A spur pinion slides onto a keyed motor shaft and must be kept from creeping off. This part closes the end.

- The pinion's bore is Ø19 with a 0.5 mm chamfer. Its end face is flat out to the root circle, Ø39.
- The shaft stops 3 mm inside that face and has an M5 thread, 16 mm deep.
- An M5 × 20 cap screw, set in thread locker, does the clamping. Spur teeth give no steady thrust, so its preload is the main load.
- It turns at 3,000 rpm in grease and reverses often.
- Nothing may stand more than 14 mm beyond the pinion's face, screw head included, or touch the mating gear's teeth. More than 9 mm from the axis the limit is 12 mm, because the reducer's case lies there.
- Yearly need: 300.

All this part does is carry the screw's preload from a small head across a 19 mm bore to the pinion's face. A plain disc does it. At Ø28 it bears on a ring from about Ø20 to Ø27, between the two chamfers, and stays well inside the Ø39 root circle, clear of the mating teeth.

It is 5 mm thick. With the 5 mm screw head it stands 10 mm proud, inside the 14 mm allowed at the axis. Out over the reducer's case there is only the disc, 5 mm proud where 12 mm is allowed. The screw then has 20 − 5 − 3 = 12 mm in the shaft's thread.

The 5.5 mm hole needs no closer fit, because the plate centres nothing. C45 takes more load under the head than mild steel before it stays dished. The disc is turned and parted from bar, with both outer edges chamfered 0.5 mm, and blackened.

The part in build123d (millimetres):

```python
"""Pinion end plate."""

import math
from dataclasses import dataclass
from build123d import *

LEAD = 0.5  # lead-in chamfer
CLEAR = {3: 3.4, 4: 4.5, 5: 5.5, 6: 6.6, 8: 9, 10: 11, 12: 13.5}
END_PLATE_D, END_PLATE_T = 28, 5  # holds the pinion on its shaft
AXES = {"X": ((1, 0, 0), (0, 1, 0), (0, 0, 1)), "Y": ((0, 1, 0), (1, 0, 0), (0, 0, 1)), "Z": ((0, 0, 1), (1, 0, 0), (0, 1, 0))}


def on(way, level, at=(0, 0)):
    """The plane that faces `way` ("+Y") at that level; `at` is (y, z), (x, z) or (x, y)."""
    normal, u, v = map(Vector, AXES[way[1]])
    return Plane(normal * level + u * at[0] + v * at[1], x_dir=u, z_dir=normal if way[0] == "+" else -normal)


def outline(*points):
    """A flat face through corners (u, v), or (u, v, radius) where they are rounded."""
    with BuildSketch() as sketch:
        Polygon(*[p[:2] for p in points], align=None)
        for p in points:
            if len(p) == 3 and p[2]:
                fillet(sketch.vertices().sort_by_distance((p[0], p[1], 0))[0], p[2])
    return sketch.face()


def turned(axis, profile, at=(0, 0), mode=Mode.ADD):
    """Revolves a closed profile of (radius, level) or (radius, level, corner radius) about an axis."""
    add(on("+" + axis, 0, at).location * Solid.revolve(Plane.XZ.location * outline(*profile), 360, Axis.Z), mode=mode)


def steps(start, *lands, inside=False, lead=LEAD):
    """A turned contour of (radius, level) from lands (diameter, end), with its free corners chamfered."""
    side, points = -1 if inside else 1, []
    radii = [None, *(d / 2 for d, _ in lands), None]
    for k, (d, end) in enumerate(lands):
        for level, other, way in ((start, radii[k], 1), (end, radii[k + 2], -1)):
            edge = LEAD if other is None else min(lead, side * (d / 2 - other))
            points += [(d / 2 - side * edge, level), (d / 2, level + way * edge)][::way] if edge > 0 else [(d / 2, level)]
        start = end
    return [p for k, p in enumerate(points) if k == 0 or math.dist(p, points[k - 1]) > 1e-6]


@dataclass(frozen=True)
class Turning:
    """A turned piece's outer and inner contour."""

    axis: str
    outside: list
    inside: list

    @property
    def ends(self):
        return self.outside[0][1], self.outside[-1][1]


def lathe(piece):
    turned(piece.axis, piece.outside + piece.inside[::-1])


END_PLATE = Turning("Z", steps(0, (END_PLATE_D, END_PLATE_T)), [(CLEAR[5] / 2, 0), (CLEAR[5] / 2, END_PLATE_T)])

with BuildPart() as plate:
    lathe(END_PLATE)

result = plate.part
```
